- Eight tabs hold the fixed right-hand window of a sweeper's cab.
- Datum: the outer face of the surrounding steel frame. The tab's face must be flush with it.
- Each M6 glass screw sits 33 mm into the opening from the frame member's edge.
- The 5 mm glass stands 4 mm off on a nylon spacer. The screw reaches 14 mm behind the datum face.
- The frame members are steel tubes 50 mm deep, with corners rounded at 6 mm. The window's seal lies on their outer faces, along the opening.
- Load: 500 N on one screw, either way, from a person leaning on the pane.
- Rain, washing and vibration.
- 1,200 a year.

The screw needs a thread well inside the opening, where the frame has no wall. A thin tab would need an insert. At 12 mm thick, S355 plate takes the M6 thread directly, with two diameters of engagement and the screw's tip just through.

The tab is 40 mm wide and reaches 33 mm from its welded root to the hole, then 18 mm beyond. A 500 N push bends the root by 500 × 33/960 = 17 MPa. The tube's rounded corner leaves only the inner 6 mm of the tab's edge against flat wall; on those alone it would be 500 × 33/240 = 69 MPa, still low for S355. The tab is welded along both faces, and the groove at the outer one is filled and ground flush, because the seal runs over it. The free corners are rounded at 15 mm, because they show through the glass.

With 1,200 a year, one shape for all eight places pays. The tabs are nested and laser-cut, then drilled and tapped, and painted with the cab, with their threads plugged.

CAD program (CadQuery, mm):

```python
"""Pane tab.

The origin is on the screw's axis, at the tab's inner face. z points out of
the cab, so the datum face is z = 12. The welded root is at x = 33.
"""

import cadquery as cq

POST = 50
DOOR_GAP = 8
PANE_TAB_T = 12

reach = DOOR_GAP + POST / 2

result = (
    cq.Workplane("XY", origin=(-18, 0, 0))
    .box(reach + 18, 40, PANE_TAB_T, centered=(False, True, False))
    .edges("|Z and <X")
    .fillet(15)
    .faces(">Z")
    .workplane(origin=(0, 0, 0))
    .hole(6)
)
```
